- Carries a wheel pod on the tub of an amphibious robot, and lets it rock ±15°. Five leads, the thickest 11 mm, pass through its middle in a 40 mm sealing insert.
- Datum: the inboard face of the pod's 8 mm drive plate; distances run inboard.
- The plate has a 60.1 bore and six 11 mm holes on 88. A second 8 mm plate behind it has a 52 bore and the same six holes.
- In the tub, two plain bushes of 60.3 bore, each 35 long with a 5 mm flange, have their outer flange faces at 24 and 210, where their bores are chamfered 1.5. A 60 mm lip seal runs at 65 to 73.
- The pod must not slide off; a little end play is allowed.
- Water stands outside the plate joint, and must enter neither pod nor tub.
- Bending at the outer bush: 1.1 kN m in a laden skid turn.
- 120 a year.

Bending, leads and sealing all meet in one tube, so I turn it from hollow 6061 bar and hard-anodise it for the bushes and the seal lip. At 60 outside and 40 inside the section modulus is 17,000 mm³, so 1.1 kN m gives about 65 MPa.

A 112 mm flange, 24 thick, fills the space between plate and bush. Six M10 threads enter it from the plate's side. They are blind, with 4.5 mm of metal left beyond the tap drill, so no water follows the screws. Outside them a face groove of 104 mean diameter holds an O-ring.

A 7 mm spigot beyond the flange centres the stub in the plate, and stops 1 mm short of the second plate, whose bore is smaller. At the plate's full 8 mm it would have no room: where the sheet runs a few tenths under, the spigot would strike the second plate and hold the flange and its O-ring off the first.

Near the inboard end a 2.15 mm groove takes a circlip, which leaves about 0.3 of end play. The tip is chamfered to enter the bushes and the seal.

CAD program (build123d, mm):

```python
"""Pivot stub. z runs outboard from its inboard tip; the plate's inboard face, the brief's datum, is at z = 219."""

from math import acos, cos, radians, sin, tan
from build123d import *

PITCH = {3: 0.5, 4: 0.7, 5: 0.8, 6: 1, 8: 1.25, 10: 1.5, 12: 1.75, 16: 2}
SHEET = 3
WALL_X = 425
PLATE_T = 8
PLATE_X = WALL_X + SHEET
HULL_X = PLATE_X + PLATE_T
PIVOT_RING = 104
FACE_GROOVE = (3, 1.5)
PIVOT_D = 60
PIVOT_BORE = 40
PIVOT_PCD = 88
STUB_X = 209
STUB_FLANGE = 24
PIVOT_HOUSING_X = 223
BUSH_FLANGE = 5


def polar(r, angle, centre=(0, 0)):
    return centre[0] + r * cos(radians(angle)), centre[1] + r * sin(radians(angle))


def ring(count, d, start=0, centre=(0, 0)):
    return [polar(d / 2, start + 360 * k / count, centre) for k in range(count)]


def outline(corners, plane=Plane.XY):
    """A closed sketch through corners (x, y) or (x, y, radius)."""
    runs = []
    for k, corner in enumerate(corners):
        p = Vector(*corner[:2])
        a, b = ((Vector(*corners[j % len(corners)][:2]) - p).normalized() for j in (k - 1, k + 1))
        r, opening = (corner[2] if len(corner) > 2 else 0), acos(max(-1, min(1, a.dot(b)))) / 2
        runs.append([p + a * (r / tan(opening)), p + (a + b).normalized() * (r / sin(opening) - r), p + b * (r / tan(opening))] if r else [p])
    with BuildSketch(plane) as sketch:
        with BuildLine():
            for run, following in zip(runs, runs[1:] + runs[:1]):
                if len(run) > 1:
                    ThreePointArc(*run)
                if (run[-1] - following[0]).length > 1e-6:
                    Line(run[-1], following[0])
        make_face()
    return sketch.sketch


def half(profile, plane=Plane.XZ):
    """The half section (radius, z) of a round piece."""
    return outline(profile, plane)


def discs(points, d, plane=Plane.XY):
    with BuildSketch(plane) as sketch:
        with Locations(*points):
            Circle(d / 2)
    return sketch.sketch


def level(z):
    return Plane.XY.offset(z)


def cut(sketch, depth):
    """Cuts a sketch into the part from the face that it lies on."""
    extrude(sketch, -depth, mode=Mode.SUBTRACT)


def drill(points, d, depth, plane):
    cut(discs(points, d, plane), depth)


def tap(points, m, depth, plane):
    """Blind threads, with the tap drill running two pitches on."""
    drill(points, m, depth, plane)
    drill(points, round(m - PITCH[m], 1), depth + 2 * PITCH[m], plane)


def turned(profile):
    with BuildPart() as part:
        revolve(half(profile), Axis.Z)
    return part.part


def groove(r, z, wide, deep):
    """Four corners of a groove in a profile that runs toward +z."""
    return [(r, z), (r - deep, z), (r - deep, z + wide), (r, z + wide)]


def face_groove(d, plane, at=(0, 0)):
    """For a 2 mm O-ring of that middle diameter."""
    cut(discs([at], d + FACE_GROOVE[0], plane) - discs([at], d - FACE_GROOVE[0], plane), FACE_GROOVE[1])


STUB_LONG = HULL_X - STUB_X - 1  # the spigot stops 1 short of the second plate, so that the flange seats on thin sheet too
STUB_CLIP = PIVOT_HOUSING_X - BUSH_FLANGE - STUB_X - 2.3


def stub_blank():
    r, a, face = PIVOT_D / 2, PIVOT_BORE / 2, PLATE_X - STUB_X
    return turned([(a, 2), (a + 2, 0), (r - 1.5, 0), (r, 4), *groove(r, STUB_CLIP, 2.15, 1.5), (r, face - STUB_FLANGE, 1), (55, face - STUB_FLANGE), (56, face - STUB_FLANGE + 1), (56, face), (r, face), (r, STUB_LONG - 1), (r - 1, STUB_LONG), (a + 2, STUB_LONG), (a, STUB_LONG - 2)])


with BuildPart() as part:
    add(stub_blank())
    tap(ring(6, PIVOT_PCD), 10, 16.5, level(PLATE_X - STUB_X))
    face_groove(PIVOT_RING, level(PLATE_X - STUB_X))

result = part.part
```
